Two of these stand upright in a racing quadcopter's nose, one on each side of the flight camera, and hold it at the angle that the pilot sets.

Datum: the camera's pivot, Y forward, Z up, mm. Flat plates lie above and below, their inner faces 28 apart and the pivot midway. Both are 1.5 thick, with slots 7.15 long and 1.6 wide, round-ended, centred at Y 11 and -13.5. The spacers between them are exactly 28 long.

The camera is 19 wide and fits between the two pieces. Each of its sides has M2 threads at the pivot and 5.5 below it. The lens reaches 13.4 forward and should be shielded in a crash. Tilt: level to at least 40 degrees up, set by hand with a hex key, and it must hold through vibration. Screws go in from outside. Make 4,000 a year.

The slots allow a sheet of 1.5 mm. I choose 7075-T6, which resists bending in a crash. One stroke of a compound die cuts the whole part, and it is then anodised.

The plate is 28.08 mm tall between its shoulders, 0.08 mm more than the spacers, so the plates above and below clamp it without screws. Four tabs, 6 mm long and 1.46 mm high, enter the slots. Round reliefs, 1.4 mm across, at both ends of each tab let the shoulders seat fully.

A 2.2 mm hole takes the pivot screw. An arc slot of the same width, at 5.5 mm radius, runs forward from straight below the pivot through 45 degrees. The second screw slides in it, stops the camera at both ends and clamps it by friction. Between hole and slot 3.3 mm of metal is left, more than twice the thickness, which the die needs.

The front edge reaches 18 mm ahead of the pivot, 4.6 mm beyond the lens.

The part in build123d (millimetres):

```python
"""Camera plate. Lies flat: X runs forward, with the camera's pivot at X 63, and Y is the height above the pivot."""

import math
from build123d import *

CHEEK_T = 1.5
PLATE_T = 1.5
STANDOFF_L = 28
NIP = 0.08  # this part is so much taller than the spacers, and the plates above and below clamp it
M2_CLEAR = 2.2
CORNER_R = 2
CAMERA_Y = 63
CAMERA_TILT_MAX = 45
TAB_ROWS, TAB_L, TAB_RELIEF_D = (74, 49.5), 6, 1.4
CHEEK_H = STANDOFF_L + NIP
CHEEK_FRONT = [(81, 2, 1.5), (74.5, 7.5, 1.5), (80.5, 12, 1), (80.5, CHEEK_H / 2, 0.5)]
CHEEK_BACK = [(42.5, CHEEK_H / 2, 0.5), (42.5, 10, 1), (52, 6.5, 3), (55.5, 2, 3)]
CLAMP_SCREW_R = 5.5  # arc slot of the tilt clamp


def outline(corners, radius=CORNER_R):
    """A polygon with rounded corners."""
    points = [corner[:2] for corner in corners]
    if sum(a[0] * b[1] - a[1] * b[0] for a, b in zip(points, points[1:] + points[:1])) < 0:
        points.reverse()
    with BuildSketch(mode=Mode.PRIVATE) as sketch:
        Polygon(*points, align=None)
        radii = {corner[:2]: (*corner, radius)[2] for corner in corners}
        for size in sorted(set(radii.values())):
            fillet([v for v in sketch.vertices() if any(r == size and math.dist(p, (v.X, v.Y)) < 1e-4 for p, r in radii.items())], size)
    return sketch.sketch


top = CHEEK_H / 2
upper = CHEEK_FRONT + CHEEK_BACK
with BuildPart() as plate:
    with BuildSketch():
        add(outline(upper + [(y, -z, r) for y, z, r in reversed(upper)]))
        with Locations([(y, s * (STANDOFF_L + PLATE_T) / 2) for y in TAB_ROWS for s in (1, -1)]):
            Rectangle(TAB_L, PLATE_T)
        with Locations([(y + e * (TAB_L + TAB_RELIEF_D) / 2, s * top) for y in TAB_ROWS for e in (1, -1) for s in (1, -1)]):
            Circle(TAB_RELIEF_D / 2, mode=Mode.SUBTRACT)  # lets the tab's shoulders seat
        with BuildLine(mode=Mode.PRIVATE):
            swing = CenterArc((CAMERA_Y, 0), CLAMP_SCREW_R, -90, CAMERA_TILT_MAX)
        SlotArc(swing, M2_CLEAR, mode=Mode.SUBTRACT)
    extrude(amount=CHEEK_T)
    with Locations((CAMERA_Y, 0)):
        Hole(M2_CLEAR / 2)

result = plate.part
```
